A parcel aircraft's cargo floor is a thin plate between two frames, and needs a beam under each long edge. Six beams a year.

Datum: y aft along the fuselage, z up from the ground, in mm.

- The frames' facing sides are at y = -98.5 and 328.5. Each has a mortise 3.2 wide and 6.2 high, centred on z = 214.
- The floor's underside is at z = 220.5.
- A gusset of the lower longeron, 6 wide, lies directly below the beam. It has a flat top at z = 188, from the front frame to y = -35, and can carry load.
- Load: the cargo presses with 140 N at a hard landing, centred on y = 60; each beam takes half.
- The beam must be light, and lies inside the fuselage.

The beam is loaded on edge and both mortises are 3.2 wide, so a strip of 3 mm plywood does the job. It is laser-cut with its two tenons in one piece.

The gusset offers a support close to the load, so the front end reaches down to it as a foot, 60 long, with 0.05 left for glue. From there the lower edge rises to the normal depth of 20.

With the foot, the free span shrinks from 427 to about 367. Taking 70 N as a point load at y = 60, the moment is 70 x 98 x 269 / 367 = 5.0 N m. In a section of 3 x 20 that is 5,000 / 200 = 25 MPa. Without the foot it would be 35 MPa. The real load is spread along the cargo box, so both figures are on the high side.

Tenons 6 high and 3 long enter the frames and set the height while the glue cures.

CAD program (CadQuery, mm):

```python
"""Floor stringer, drawn flat: X is the datum's y, Y is its z. Its foot stands on the lower longeron's gusset, over the landing gear."""

import cadquery as cq

PLAY = 0.2  # round plugs and tabs
PLY = 3  # frames, floors and ribs
FRAME_Y = (-520, -100, 330, 720, 953)
FLOOR_Z = 222
STRINGER_H = 20
TENON_Z = 214
TENON_H = 6
GEAR_Y = -66
GEAR_W = 52
GEAR_LUG_Z = 188


def stringer(bay, front_end):
    """A beam on edge under a floor, with a tenon into each frame. front_end: its lower edge there, as distance from the frame and z."""
    front, rear, top = FRAME_Y[bay] + (PLY + PLAY) / 2, FRAME_Y[bay + 1] - (PLY + PLAY) / 2, FLOOR_Z - (PLY + PLAY) / 2
    return (
        cq.Workplane("XY")
        .polyline([(front + y, z) for y, z in front_end] + [(front + 100, top - STRINGER_H), (rear, top - STRINGER_H), (rear, top), (front, top)])
        .close()
        .extrude(PLY / 2, both=True)
        .union(
            cq.Workplane("XY")
            .box(rear - front + 2 * PLY, TENON_H, PLY)
            .translate(((front + rear) / 2, TENON_Z, 0))
        )
    )


foot = GEAR_LUG_Z + 0.05

result = stringer(1, [(0, foot), (GEAR_Y + GEAR_W / 2 - FRAME_Y[1], foot)])
```
